We need a keeper for the front bearing of a servo motor. The bearing locates the shaft, so its outer ring may neither slide back nor turn.

Take the bearing's rear face as datum. The outer ring is 62 mm outside, and its flat face runs inward to 53; inside that are the seal and the turning inner ring. The boss round the bearing ends 0.2 mm below the datum. It has three M4 threads at radius 39, 120° apart. Winding ends start 5.5 mm behind the datum, and that room must also hold the screw heads. Sideways there is a clear bore of 107 mm.

When the arm stops hard, the 3 kg rotor pushes back with about 150 N (5 g). The motor runs at up to 100 °C, dry inside. Yearly need: 6,000.

The keeper only has to press evenly on a narrow ring face, so a flat ring is enough. S355 sheet, 2.5 mm thick, is blanked and pierced in one compound die, which keeps bore and holes true to each other. It is then tumbled and zinc plated.

The bore is 56 mm. The ring covers the outer 3 mm of the bearing's face and stays 1.5 clear of where the seal begins.

Because the bearing stands 0.2 proud of its boss, the screws bend the ring slightly and it clamps like a spring. I estimate 2.4 kN, far above the 150 N push; this is to be tested.

The outside is 92 mm, which leaves 4.75 mm of metal beyond the 4.5 mm screw holes. With button heads of 2.2 mm the stack is 4.7 high, inside the 5.5 mm available.

CAD program (CadQuery, mm):

```python
"""Bearing retainer."""

import math
import cadquery as cq

CLEARANCE = {3: 3.4, 4: 4.5, 5: 5.5, 6: 6.6, 8: 9}  # ISO 273
FRONT_SHOULDER_D = 56
RETAINER_D = 92
RETAINER_T = 2.5
RETAINER_R = 39
RETAINER_ANGLES = (90, 210, 330)
RETAINER_SCREW = 4


def polar(r, angle):
    return r * math.cos(math.radians(angle)), r * math.sin(math.radians(angle))


result = (
    cq.Workplane("XY")
    .circle(RETAINER_D / 2)
    .circle(FRONT_SHOULDER_D / 2)
    .extrude(RETAINER_T)
    .pushPoints([polar(RETAINER_R, a) for a in RETAINER_ANGLES])
    .circle(CLEARANCE[RETAINER_SCREW] / 2)
    .cutThruAll()
)
```
